Needed: a bearing that is also the adjustable brake of a prosthetic knee's pivot.

- **Shaft:** ground steel, 9.96 mm, swinging back and forth with each step.
- **Housing:** a conical seat, 16 mm across at its mouth, narrowing by 15° a side over 7.8 mm of depth to an 11.8 mm bore.
- **Brake force:** a washer 0.35 mm outside the mouth presses along the shaft with up to 260 N. It is 15 mm across, so it can follow the bearing into the mouth.
- **Locking:** a 2 mm pin through the housing, 3 mm below the mouth, ends 6.2 mm from the shaft's axis. The bearing must slide past it but not turn.
- **Load:** 1.8 kN across the shaft in walking.
- **Wear:** 0.1 mm of wall must be taken up by the brake's travel.
- Little lubrication, some sweat; 6,000 a year.

Pushed into its cone, a split sleeve closes on the shaft. That gives the bearing, the brake and the wear take-up in one piece.

Acetal runs on steel with little grease. The cone fills the seat's whole depth, so 1.83 kN spreads over about 80 mm² of bore, or 23 MPa. At the small end the wall is still 0.86 mm.

The slit is 1.5 mm wide. Taking up the wear and the shaft's play closes it by about 0.8 mm, so it never shuts. Opposite, a 2.2 mm groove slides along the lock pin. Its floor lies 6 mm from the axis, clear of the pin's tip.

At 15°, an error of 0.05 mm in the cone's radius shifts the bushing 0.19 mm along the shaft and upsets the setting. Head, cone and bore are therefore turned in one chucking instead of moulded.

CAD program (build123d, mm):

```python
"""Slotted bushing. The lock pin's groove lies toward +X, the slit toward -X."""

from math import radians, tan
from build123d import *

AXLE = 10
REAR_FACE, REAR_INNER = 8.5, 13.5  # from the knee's middle: to the mouth of the housing's seat, and to the link that turns with the shaft
CONE_D = 16
CONE_SLOPE = 15
BUSHING_TIP, BUSHING_SLIT, BUSHING_LEAD = 0.5, 1.5, 0.3  # its small end, from the knee's middle; the slit is empty, and closes by 0.8 over the bushing's life
NOTCH_WIDTH, NOTCH_FLOOR = 2.2, 6  # the lock pin's groove in the bushing's back, opposite the slit
SLIP_T = 0.5
DISC_FITTED = 0.95  # height of the disc spring that presses on the washer: 110 N once the bushing has closed, for 0.45 N m a pivot; the brake can be set from nothing to 1 N m
RING_T = 3
RING_GAP = 0.2
RING_INNER = REAR_INNER - RING_GAP - RING_T
BUSHING_HEAD = RING_INNER - DISC_FITTED - SLIP_T
BUSHING_PROUD = BUSHING_HEAD - REAR_FACE


def half_section(*corners):
    """The half section of a round piece, from its (radius, z) corners."""
    with BuildSketch(Plane.XZ) as section:
        with BuildLine():
            Polyline(*corners, close=True)
        make_face()
    return section.sketch


def cone_radius(x):
    """The radius of a slotted bushing's seat, so far from the knee's middle."""
    return CONE_D / 2 - (REAR_FACE - x) * tan(radians(CONE_SLOPE))


def bushing_profile():
    """The slotted bushing's outside from its head to its small end; the mouth of its seat lies on z = 0."""
    return [(CONE_D / 2, BUSHING_PROUD), (CONE_D / 2, 0), (cone_radius(BUSHING_TIP), BUSHING_TIP - REAR_FACE)]


with BuildPart() as part:
    revolve(half_section(*bushing_profile(), (AXLE / 2, BUSHING_TIP - REAR_FACE), (AXLE / 2, BUSHING_PROUD - BUSHING_LEAD), (AXLE / 2 + BUSHING_LEAD, BUSHING_PROUD)), Axis.Z)
    Box(CONE_D, BUSHING_SLIT, 2 * REAR_FACE, align=(Align.MAX, Align.CENTER, Align.CENTER), mode=Mode.SUBTRACT)
    with Locations((NOTCH_FLOOR, 0, 0)):
        Box(CONE_D, NOTCH_WIDTH, 2 * REAR_FACE, align=(Align.MIN, Align.CENTER, Align.CENTER), mode=Mode.SUBTRACT)

result = part.part
```
